- Rear guard of a cabinet fan: keeps hands and stray cables out of 250 mm blades that end about 30 mm inside the housing, and lets the air out freely.
- Mates with the housing's flat rear plate, 284 mm square (datum face). Its outlet is a rounded square, about 271 mm across the flats, with a motor mount 96 mm across in the middle.
- On each diagonal the plate has a window, 173 to 180 mm from the axis and 16 mm wide; the plate is 2.6 mm thick there.
- Must pass a 291 mm cut-out with the housing and stand no more than 15 mm behind the plate.
- Someone may push on its middle with 50 N.
- Comes off for service with a screwdriver at most; no rattle.
- V-0. 20,000 a year.

Openings near 8 mm stop fingers at this distance, so I use nine rings of 3 mm round bar at 11 mm pitch, on eight 4 mm spokes. Beyond 118 mm radius the bars slope down to the frame at 9°, which opens the slots to 8.1 mm, slightly over. A loose single wire can still poke through. A 140 mm disc with four 8 mm square holes covers the middle, where the motor sits and little air leaves.

The guard is one injection moulding in PC-ABS V0, parted along the middle of the bars so that round sections release. It stands 12.9 mm behind the plate.

Four hooks go through the windows. Each has a stiff post and a thin leg whose barb bites 1.2 mm; a pull on the guard loads the leg lengthwise. Slits over the hooks let the mould form them without slides. The frame stands on eight 0.4 mm pads and is sprung down at its corners until the barbs catch, which is meant to prevent rattle. As drawn it can't be relied on: the barbs sit 2.95 mm below the frame, and pad and plate take up barely 3 mm, so the corners stay sprung by less than 0.05 mm, which moulding scatter can use up. Before the guard is made, the barbs must come 0.2 mm nearer the frame, to 2.75 mm. A hard push beside a corner remains the weak case.

The part in CadQuery (millimetres):

```python
"""Guard. The fan's axis is z, which runs toward the rear; the datum, the housing's rear plate, lies at z = REAR_Z."""

from math import radians, tan
import cadquery as cq

WALL = 2.5
DRAFT = 1
FACE = 320
HEEL_T = 0.9
HEEL_L = 1
PLATE = 284
PLATE_CORNER = 2.5
REAR_Z = 144.5
EYE_U0 = 173
EYE_U1 = 180
HOOK_W, HOOK_H = 8, 9
POST_U0, POST_U1, POST_T, POST_FOOT = 173.8, 177, 2.4, 14
LEG_U, LEG_T, LEG_GAP, LEG_L = 178.7, 1.1, 1.2, 7
HOOK_GRIP, HOOK_BITE = 2.55, 1.2
HOOK_WINDOW = 181.4
HOOK_SLIT_U = 175.5
GUARD_PAD, GUARD_PAD_PITCH = 0.4, 76  # the frame stands on pads, and is sprung down at its corners until the barbs catch
GUARD_Z, GUARD_BARB = REAR_Z + GUARD_PAD, (HOOK_GRIP + GUARD_PAD, 0)
OPENING, OPENING_R = 274, 55
DISC_R, DEPTH = 70, 157
RINGS, RING_R, RING_PITCH, RING_D, RING_GAP = 9, 79, 11, 3, 60
SPOKES, SPOKE_D = 8, 4
DOME_Z, DOME_R, DOME_SLOPE = 155.4, 118, 9
SQUARE, SQUARE_X, SQUARE_Y, ARROW_X = 8, 22, 34, 42


def at(z):
    return cq.Workplane("XY", origin=(0, 0, z))


def around(part, count, start=0):
    """Copies of a part, turned about the Z axis."""
    return cq.Workplane("XY").polarArray(0, start, 360, count).eachpoint(lambda loc: part.val().moved(loc))


def hooks(grip, wedge):
    """Four hooks that stand up from a plate under z = 0 and catch in the fan housing's windows."""
    tip, heel, bend, top = EYE_U1 + HOOK_BITE, grip - HEEL_L, grip + LEG_L, grip + HOOK_H
    post = [(POST_U0, -WALL), (POST_U0, 0), (LEG_U - LEG_GAP - POST_T, top), (LEG_U + 0.3, top)]
    leg = [(LEG_U + LEG_T, top - 1.2), (EYE_U1, grip + 3.5), (tip, grip + 1), (tip, grip + wedge),
           (EYE_U1, grip), (EYE_U1, heel), (EYE_U1 - HEEL_T, heel), (LEG_U, bend)]
    hook = (
        cq.Workplane("XZ")
        .moveTo(POST_U1, 0)
        .radiusArc((POST_U1 - WALL, -WALL), WALL)
        .polyline(post + leg, includeCurrent=True)
        .threePointArc((LEG_U - LEG_GAP / 2, bend + LEG_GAP / 2), (LEG_U - LEG_GAP, bend))
        .close()
        .extrude(HOOK_W / 2, both=True)
    )
    half, slope = POST_FOOT / 2, HOOK_GRIP / tan(radians(60))
    foot = (
        cq.Workplane("YZ", origin=((POST_U0 + POST_U1) / 2, 0, 0))
        .polyline([(-half, 0), (half, 0), (half - slope, HOOK_GRIP), (slope - half, HOOK_GRIP)])
        .close()
        .extrude(POST_T / 2, both=True)
    )
    return around(hook.union(foot), 4, 45)


def dome_z(r):
    """Height of the guard's bars, at their middle."""
    return DOME_Z - max(r - DOME_R, 0) * tan(radians(DOME_SLOPE))


def foot_section(bar):
    """A round-topped rib that takes in a bar of this diameter at the origin."""
    r = bar / 2 + 0.2
    return (
        cq.Sketch()
        .polygon([(-r - 0.3, -8), (r + 0.3, -8), (r, r), (-r, r), (-r - 0.3, -8)])
        .vertices(">Y")
        .fillet(bar / 2)
    )


def guard_opening(grow):
    return (
        at(GUARD_Z)
        .sketch()
        .rect(OPENING + 2 * grow, OPENING + 2 * grow)
        .vertices()
        .fillet(OPENING_R + grow)
        .finalize()
        .extrude(DEPTH + 1 - GUARD_Z, taper=DRAFT)
    )


radii = [RING_R + k * RING_PITCH for k in range(RINGS)]
spoke = (
    cq.Workplane("YZ")
    .placeSketch(*[cq.Sketch().circle(SPOKE_D / 2).moved(cq.Location((0, dome_z(r), r)))
                   for r in (DISC_R - 3, DOME_R, EYE_U0)])
    .loft(ruled=True)
)

bars = (
    cq.Workplane("XZ")
    .pushPoints([(r, dome_z(r)) for r in radii])
    .circle(RING_D / 2)
    .revolve(360, (0, 0, 0), (0, 1, 0))
    .union(around(spoke, SPOKES))
    .intersect(guard_opening(0.5))
)

# frame, with feet, where rings and spokes land on it
ring_feet = (
    cq.Workplane("XZ")
    .placeSketch(*[foot_section(RING_D).moved(cq.Location((r, dome_z(r), 0))) for r in radii[-3:]])
    .revolve(360, (0, 0, 0), (0, 1, 0))
)
ring_gap = (
    at(GUARD_Z)
    .rect(FACE, RING_GAP)
    .workplane(offset=DEPTH - GUARD_Z)
    .rect(FACE, RING_GAP + 2 * (DEPTH - GUARD_Z) * tan(radians(DRAFT)))
    .loft(ruled=True)
)
spoke_foot = (
    cq.Workplane("YZ")
    .placeSketch(*[foot_section(SPOKE_D).moved(cq.Location((0, dome_z(r), r)))
                   for r in (OPENING / 2 - 1, HOOK_SLIT_U)])
    .loft(ruled=True)
)
plate = (
    at(GUARD_Z)
    .sketch()
    .rect(PLATE, PLATE)
    .vertices()
    .chamfer(PLATE_CORNER)
    .finalize()
    .extrude(DEPTH - GUARD_Z, taper=DRAFT)
)
frame = (
    ring_feet
    .cut(ring_gap)
    .cut(ring_gap.rotate((0, 0, 0), (0, 0, 1), 90))
    .union(around(spoke_foot, SPOKES))
    .union(at(GUARD_Z).rect(FACE, FACE).extrude(WALL))
    .intersect(plate)
    .cut(guard_opening(0))
)

guard = at(DEPTH).circle(DISC_R).extrude(-WALL).faces(">Z").edges().fillet(1)
guard = guard.cut(at(DEPTH).rarray(SQUARE_X, SQUARE_Y, 2, 2).rect(SQUARE, SQUARE).extrude(-WALL))
arrow = cq.Sketch().polygon(
    [(-1.5, -16), (1.5, -16), (1.5, 9), (4.5, 9), (0, 20), (-4.5, 9), (-1.5, 9), (-1.5, -16)]
)
guard = guard.union(at(DEPTH).rarray(2 * ARROW_X, 1, 2, 1).placeSketch(arrow).extrude(0.4))  # arrows
guard = guard.union(bars).union(frame)

pad_span = (OPENING + PLATE) / 2
for size in ((pad_span, GUARD_PAD_PITCH), (GUARD_PAD_PITCH, pad_span)):
    guard = guard.union(
        at(GUARD_Z).rect(*size, forConstruction=True).vertices().circle(RING_D / 2).extrude(-GUARD_PAD)
    )

hook_window = (
    at(GUARD_Z)
    .center((HOOK_SLIT_U + HOOK_WINDOW) / 2, 0)
    .rect(HOOK_WINDOW - HOOK_SLIT_U, HOOK_W + 2 * LEG_GAP)
    .extrude(WALL)
)
guard = guard.cut(around(hook_window, 4, 45))
guard = guard.union(hooks(*GUARD_BARB).rotate((0, 0, 0), (1, 0, 0), 180).translate((0, 0, GUARD_Z)))

result = guard
```
